This part is the lower front of a benchtop reader's case. Millimetres: x right, y back from the case's centre, z up from the bench.

The case's sides lie at x ±210 and its front at y −210, leaning back on a 254 radius above z 155. The base is at z 25; the rear housing begins at y 7.25.

From z 187.75 up comes the lifting cover. It can rest here with 1,400 N mm / 212 mm = 6.6 N, and fingers must get under its rim at both sides.

The chamber, x ±191 and y −197 back, is lowered in later with its door (x −29 to 167, z 132 to 186).

M4 screws arrive at x −178, −40, 178, y −197, z 168; x ±130, y −187, z 52; x ±200, y −20, z 37.

A 5 mm lamp shows at x −197, z 174. It is wiped with 70% ethanol. 300 a year.

At 300 a year an injection tool, at an assumed €60,000, would add €200 to each piece in the first year. I therefore cast it in polyurethane and paint it. Walls are mostly 4 mm, and the back is open.

The chamber comes down from above, so the top ledge is cut back to clear it by 1 mm. The door comes down with it: its notch is 200 mm wide, open at the top, and leaves 2 mm each side.

Seven brass inserts stand in the mould. The five at the front sit in 12 mm bosses, with 2.8 mm of resin round each insert. The other two sit in ribs, 10 mm high, that run along the sides and tie them to the base.

Two pads 1.5 mm high carry the cover and keep the seam open. Below its rim each side has a finger recess 44 mm long, 16 high and 6.5 deep. The lamp's bore opens into a 12 mm dimple, 3 mm deep. A 1.5 mm groove runs round at z 131.

CAD program (CadQuery, mm):

```python
"""Fascia."""

import math
import cadquery as cq

FRONT = (0, -1, 0)
BACK = (0, 1, 0)
SIDES = (-1, 1)


def at(x, y, z, way, across=None):
    """A place whose z axis points the given way: for a screw, the way its head looks."""
    return cq.Plane(origin=(x, y, z), xDir=across, normal=way)


def sunk(places, depth):
    return [cq.Plane(p.toWorldCoords((0, 0, -depth)), p.xDir, p.zDir) for p in places]


HALF, TOP, BOTTOM, WALL = 210, 330, 23.5, 4
BULGE_Z, BULGE_R = 155, 254  # the front is upright to here, then one arc to the top
CREASE_R, CHIN_R, EDGE_R, SEAM_R = 10, 20, 3, 1
SEAM, SEAM_Y, REAR_SEAM, BAND_TOP, BAND_LOW = 1.5, 6, 2.5, 187, 131
DOOR_X, DOOR_W, DOOR_GAP = 69, 196, 2
LAMP_X, LAMP_Z, DIMPLE_D, DIMPLE_DEEP = -197, 174, 12, 3
LAMP_SEAT = -200.5
FINGER_Y, FINGER_W, FINGER_H, FINGER_DEEP = -125, 44, 16, 6.5  # a recess in each side, under the cover's rim
BOSS_D, INSERT_D, INSERT_L = 12, 6.4, 8
SHEET = 1.5
PAN_X = 200
PAN_FRONT = -187
ROOM_X = 183
ROOM_FRONT = -187
SIDE_T = 8
FRONT_T = 10
BOX_X = ROOM_X + SIDE_T
BOX_FRONT = ROOM_FRONT - FRONT_T
BAND_SCREWS = [at(x, ROOM_FRONT, 168, BACK) for x in (-178, -40, 178)]
CHIN_SCREWS = [at(s * 130, PAN_FRONT + SHEET, 52, BACK) for s in SIDES]
FLANK_SCREWS = [at(s * (PAN_X - SHEET), -20, 37, (-s, 0, 0)) for s in SIDES]
FASCIA_INSERTS = sunk(BAND_SCREWS, FRONT_T) + sunk(CHIN_SCREWS + FLANK_SCREWS, SHEET)


def block(x0, x1, y0, y1, z0, z1):
    return (
        cq.Workplane("XY")
        .box(abs(x1 - x0), abs(y1 - y0), abs(z1 - z0))
        .translate(((x0 + x1) / 2, (y0 + y1) / 2, (z0 + z1) / 2))
    )


def rod(place, d, low, high):
    return cq.Workplane(place).workplane(offset=low).circle(d / 2).extrude(high - low)


def slab(place, w, h, radius, low, high):
    outline = cq.Sketch().rect(w, h).vertices().fillet(radius)
    return cq.Workplane(place).workplane(offset=low).placeSketch(outline).extrude(high - low)


def turned(place, *points):
    """A half section (radius, z), revolved."""
    body = cq.Workplane("XZ").polyline(points).close().revolve(360, (0, 0, 0), (0, 1, 0))
    return cq.Workplane(obj=body.val().moved(place.location))


def front_y(z, inset=0):
    return BULGE_R - HALF - math.sqrt((BULGE_R - inset) ** 2 - (z - BULGE_Z) ** 2)


def case_form(inset=0):
    """The outside of the front mouldings, or with an inset the room in them."""
    top, low, front, rear = TOP - inset, BOTTOM + inset, inset - HALF, SEAM_Y - REAR_SEAM / 2 + inset
    middle = (BULGE_Z + top) / 2
    return (
        cq.Workplane("YZ", origin=(inset - HALF, 0, 0))
        .moveTo(front, BULGE_Z)
        .threePointArc((front_y(middle, inset), middle), (front_y(top, inset), top))
        .lineTo(rear, top)
        .lineTo(rear, low)
        .lineTo(front, low)
        .close()
        .extrude(2 * (HALF - inset))
        .edges(cq.selectors.NearestToPointSelector((0, front_y(top, inset), top)))
        .fillet(CREASE_R - inset)
        .edges(cq.selectors.NearestToPointSelector((0, front, low)))
        .fillet(CHIN_R - inset)
        .faces("|X")
        .edges("not >Y")
        .fillet(SEAM_R if inset else EDGE_R)
    )


def room_for_insert(place):
    r, waist = INSERT_D / 2, INSERT_D / 2 - 0.6
    return turned(place, (0, 0), (r, 0), (r, -3), (waist, -3), (waist, -5), (r, -5), (r, -INSERT_L), (0, -INSERT_L))


top, notch = BAND_TOP - SEAM / 2, DOOR_W / 2 + DOOR_GAP
lamp = at(LAMP_X, front_y(LAMP_Z), LAMP_Z, FRONT)
seat = front_y(LAMP_Z) - LAMP_SEAT
room = case_form(WALL).cut(block(-HALF - 1, HALF + 1, -HALF - 1, HALF, top - WALL, TOP + 1))
# the line under the band
groove = block(-HALF, HALF, -HALF, HALF, BAND_LOW - SEAM / 2, BAND_LOW + SEAM / 2).cut(
    slab(cq.Plane((0, 0, BAND_LOW)), 2 * (HALF - SEAM), 2 * (HALF - SEAM), EDGE_R - SEAM, -SEAM, SEAM)
)

fascia = (
    case_form()
    .cut(block(-HALF - 1, HALF + 1, -HALF - 1, HALF, top, TOP + 1))
    .faces(">Z")
    .edges("not >Y")
    .fillet(SEAM_R)
    .cut(room)
    .cut(groove)
    .cut(block(-BOX_X - 1, BOX_X + 1, BOX_FRONT - 1, HALF, top - WALL, top))  # the ledge lies round the chamber
    .cut(block(-PAN_X - 0.5, PAN_X + 0.5, PAN_FRONT - 1, HALF, BOTTOM, BOTTOM + WALL))
    .cut(block(DOOR_X - notch, DOOR_X + notch, -HALF, BOX_FRONT, BAND_LOW - SEAM / 2, top))
)
for s in SIDES:
    pad = block(s * (HALF - 7), s * (HALF - 2), -170, -155, top, top + SEAM)  # pads on which the cover rests
    backing = block(
        s * (HALF - FINGER_DEEP - 2.5), s * (HALF - 2),
        WALL - HALF - 0.5, FINGER_Y + FINGER_W / 2 + WALL,
        top - FINGER_H - WALL, top - 1,
    )
    finger = slab(at(s * HALF, FINGER_Y, top, (s, 0, 0), BACK), FINGER_W, 2 * FINGER_H, 8, -FINGER_DEEP, 0)
    fascia = fascia.union(pad).union(backing).cut(finger)
for place in FASCIA_INSERTS[:-2]:
    fascia = fascia.union(rod(place, BOSS_D, WALL / 2 + 0.5 - HALF - place.origin.y, 0))
for s, place in zip(SIDES, FASCIA_INSERTS[-2:]):  # ribs that tie the sides to the pan
    x, y, z = place.origin.toTuple()
    fascia = fascia.union(block(x, s * (HALF - WALL + 1), WALL + 1 - HALF, y + BOSS_D / 2, z - 5, z + 5))
for place in FASCIA_INSERTS:
    fascia = fascia.cut(room_for_insert(place))
dimple = turned(
    lamp, (0, 1), (DIMPLE_D / 2 + 1, 1), (DIMPLE_D / 2 - DIMPLE_DEEP, -DIMPLE_DEEP), (0, -DIMPLE_DEEP)
)
fascia = fascia.union(rod(lamp, DIMPLE_D + 2, seat, -WALL / 2)).cut(rod(lamp, 5.1, seat, 0)).cut(dimple)

result = fascia
```
